A flat servo lead leaves a plastic and aluminium case through a notch, and a 20 N tug must not reach its soldered ends. Design the piece that holds it there.

Datum: outer face of the case wall, on the lead's axis. The notch is 5.6 wide and 2.8 high once the case is closed; the wall is 1.55 thick beside and below it, but thinner above. Inside, there is room to 3.25 from the datum, 8.6 wide. Outside, it may stand out 6 mm, and must give way when the servo is pushed into a tight opening.

The lead has three PVC-covered cores, 1.3 diameter at 1.3 pitch, joined by a 0.5 web. Expect dust, vibration and repeated bending. 20,000 a year.

The piece has to grip the lead, fill the notch and still bend, so I mould it directly onto the lead in a TPE that bonds to PVC. A separate clamp would need its own fastening in very little room.

The neck is 5.6 wide and 3.1 high, so the closing case squeezes it by 0.3 and hinders dust. Behind the wall a keeper, 7.8 x 4.8 and 1.4 thick, takes the pull: beside and below the notch it overlaps the wall by about 14 mm², so 20 N gives 1.4 MPa. The bond to the lead still needs a pull test.

Outside, a 7.8 x 4.5 flange, 1.2 thick, covers the notch's edges. A nose 3.9 long tapers from 5.9 x 3.1 to 5.3 x 2.6, so that the lead bends gradually. Together they stand 5.1 out.

The part in build123d (millimetres):

```python
"""Strain relief. Moulded onto the lead, and bonded to its insulation. Along x, with the case's outer face at x = 0."""

from build123d import *

PLAY = 0.05  # between the case's wall and the keeper
ROOM_INSET = 1.55  # thickness of the case's wall beside and below the notch
CORE_D = 1.3
FLANGE, FLANGE_T = (7.8, 4.5), 1.2
NOSE_ROOT, NOSE_TIP, NOSE_L = (5.9, 3.1), (5.3, 2.6), 3.9
NECK, KEEPER, KEEPER_T = (5.6, 2.8), (FLANGE[0], 4.8), 1.4  # the keeper leads a pull on the lead into the case's wall
NECK_SQUEEZE = 0.3  # the neck is higher than its notch, so that the closed case squeezes it
CORE_WEB = 0.5  # joins the cores of the flat lead


def lead_section():
    """The flat lead's three cores, seen along it."""
    with BuildSketch(mode=Mode.PRIVATE) as section:
        with GridLocations(CORE_D, 0, 3, 1):
            Circle(CORE_D / 2)
        Rectangle(2 * CORE_D, CORE_WEB)
    return section.sketch


neck_l = ROOM_INSET + PLAY
with BuildPart() as relief:
    with BuildSketch(Plane.YZ):
        RectangleRounded(*FLANGE, 0.8)
    extrude(amount=-FLANGE_T)
    fillet(relief.edges().group_by(Axis.X)[0], 0.25)
    with BuildSketch(Plane.YZ.offset(-FLANGE_T)):
        RectangleRounded(*NOSE_ROOT, 0.7)
    with BuildSketch(Plane.YZ.offset(-FLANGE_T - NOSE_L)):
        RectangleRounded(*NOSE_TIP, 0.7)
    loft()
    with BuildSketch(Plane.YZ):
        Rectangle(NECK[0], NECK[1] + NECK_SQUEEZE)
    extrude(amount=neck_l)
    with BuildSketch(Plane.YZ.offset(neck_l)):  # keeps it in the wall
        RectangleRounded(*KEEPER, 0.4)
    extrude(amount=KEEPER_T)
    with BuildSketch(Plane.YZ):
        add(lead_section())
    extrude(amount=10, both=True, mode=Mode.SUBTRACT)

result = relief.part
```
